We want a piston rod for the water cylinders that move a toy excavator's boom and stick. Two per toy, so 120,000 a year.

Start from the axis of its outer pins. They turn in 3.28 mm bearings that begin 3.5 mm either side of the middle and are at least 6 mm deep; the pins are pushed in sideways through a narrower slot.

The rubber cap's back lies 45.6 mm from that axis, in an 11.2 mm bore. The cap has a 6.6 mm opening through a 1.7 mm lip, then a room 8.2 mm wide and 1.7 mm deep. It stretches over whatever fills that room, and needs a little space left there so that its ribs can give way.

An acetal collar with a 6.7 mm hole guides the rod between 17 and 44 mm from the axis, and stops the piston if it ever runs 0.4 mm past its full stroke. The barrel swings on pins of its own, which at full stroke lie 79 mm from the axis. The push reaches 81 N. The rod runs wet, with a trace of silicone oil.

Acetal doesn't mind water, and injection moulding gives pins, shank and piston head in one piece. Acetal on acetal is a poor pair when dry, but with the oil and a toy's slow strokes it slides well enough in the collar. The mould parts along the axis, with the pins along its pull. The gate sits at the outer end, so no stub can score the bore.

The shank is a cross of 1.6 mm ribs, 6.4 mm over all. It cools evenly, and still fills the collar's 6.7 mm hole. The barrel swings too, so the strut runs from pin to pin, 79 mm at full stroke. Even if the barrel were no stiffer than the shank, it would buckle only at π² × 2,700 × 36 / 79² = about 150 N, nearly twice the 81 N.

At the inner end, an 8 mm button holds the cap and leaves it 0.1 mm all round to give way. A 10.6 mm flange backs the cap, and would meet the collar just beyond full stroke.

The pins are 3.2 mm thick and reach out 7.5 mm. Each carries about 41 N, centred 2.3 mm from the block's face, which gives some 31 MPa. The block is 6.4 mm thick at the pins, cored and thinned around them.

CAD program (CadQuery, mm):

```python
"""Long rod."""

import math
import cadquery as cq

WALL = 1.6
DRAFT = 1
RIB_DRAFT = 0.6
BORE_DRAFT = 0.55  # long pegs and journals taper so that their steel draws
LEAD = 0.3  # chamfer on pegs and at the mouths of holes
TRUNNION_D = 3.2
TRUNNION_L = 7.5
BOOM_L = 171
STICK_RAM_PIN = (101.2, 33.5)
STICK_TAIL_PIN = (-25.5, 8.3)
STICK_TRAVEL = (-91.5, -37)

SLAVE_BORE = 11.2
SEAL_L, SEAL_WALL, SEAL_LIP, FLANGE_T, BUTTON_T = 4.8, 1.5, 0.8, 1.4, 1.7
START, CROSS, RELIEF = 5.2, 6.4, 0.1


def stick_ram_span(stick):
    a = math.radians(stick)
    x, y = STICK_TAIL_PIN
    tail = (BOOM_L + x * math.cos(a) - y * math.sin(a), x * math.sin(a) + y * math.cos(a))
    return math.dist(STICK_RAM_PIN, tail)


def plate(r, x0, x1):
    """A disc across the rod, its flat sides drafted both ways from the parting plane."""
    slab = (
        cq.Workplane("XZ", origin=((x0 + x1) / 2, 0, 0))
        .rect(x1 - x0, 20)
        .extrude(r + 0.1, taper=RIB_DRAFT)
        .mirror("XZ", union=True)
    )
    return cq.Workplane("YZ", origin=(x0 - 1, 0, 0)).circle(r).extrude(x1 - x0 + 2).intersect(slab)


def piston_rod(shank_end):
    """Button, flange and ribbed shank, for a mould that opens square to the plane."""
    back = START + SEAL_L - stick_ram_span(STICK_TRAVEL[1])
    button_r = SLAVE_BORE / 2 - SEAL_WALL
    flange = plate(SLAVE_BORE / 2 - 0.3, back, back + FLANGE_T)
    button = plate(button_r - RELIEF, back - 2 * BUTTON_T, back - BUTTON_T)
    neck = (
        cq.Workplane("YZ", origin=(back - BUTTON_T - 0.2, 0, 0))
        .circle(button_r - SEAL_LIP - RELIEF)
        .extrude(BUTTON_T + 0.4)
    )
    shank_start = back + FLANGE_T - 0.2
    length = shank_end - shank_start
    end = cq.Workplane("YZ", origin=(shank_start, 0, 0))
    cross = (
        end.rect(12, WALL).extrude(length)
        .union(cq.Workplane("YZ", origin=(shank_start, 0, 0)).rect(WALL, 12).extrude(length))
        .intersect(cq.Workplane("YZ", origin=(shank_start, 0, 0)).circle(CROSS / 2).extrude(length))
    )
    return flange.union(neck).union(button).union(cross)


def make_long_rod():
    half = CROSS / 2
    eye = (
        cq.Workplane("XZ")
        .moveTo(-7.5, -3.5)
        .lineTo(0.2, -3.5)
        .tangentArcPoint((3.5, -0.2), relative=False)
        .lineTo(3.5, 0.2)
        .tangentArcPoint((0.2, 3.5), relative=False)
        .lineTo(-7.5, 3.5)
        .close()
        .extrude(half, taper=DRAFT)
        .mirror("XZ", union=True)
    )

    # pocket between the shank and the eye
    pocket = (
        cq.Workplane("XZ", origin=(-4.7, half, 0))
        .placeSketch(cq.Sketch().rect(3, 4.4).vertices().fillet(0.6))
        .extrude(half - WALL / 2, taper=DRAFT)
    )

    # recess around the boss of each trunnion
    boss = (
        cq.Workplane("XZ", origin=(-0.85, half, 0))
        .placeSketch(cq.Sketch().rect(6.3, 4.4).vertices().fillet(2))
        .extrude(half - 1.2, taper=-DRAFT)
    )
    recess = (
        cq.Workplane("XZ", origin=(1.4, half, 0))
        .rect(7.2, 10)
        .extrude(half - 1.2, taper=DRAFT)
        .cut(boss)
    )

    r = TRUNNION_D / 2
    tip = r - TRUNNION_L * math.tan(math.radians(BORE_DRAFT))
    trunnions = (
        cq.Workplane("XY")
        .polyline([
            (0, -TRUNNION_L),
            (tip - LEAD, -TRUNNION_L),
            (tip, -TRUNNION_L + LEAD),
            (r, 0),
            (tip, TRUNNION_L - LEAD),
            (tip - LEAD, TRUNNION_L),
            (0, TRUNNION_L),
        ])
        .close()
        .revolve(360, (0, 0, 0), (0, 1, 0))
    )

    rod = piston_rod(-7).union(eye)
    for tool in (pocket, recess):
        rod = rod.cut(tool).cut(tool.mirror("XZ"))
    return rod.union(trunnions)


result = make_long_rod()
```
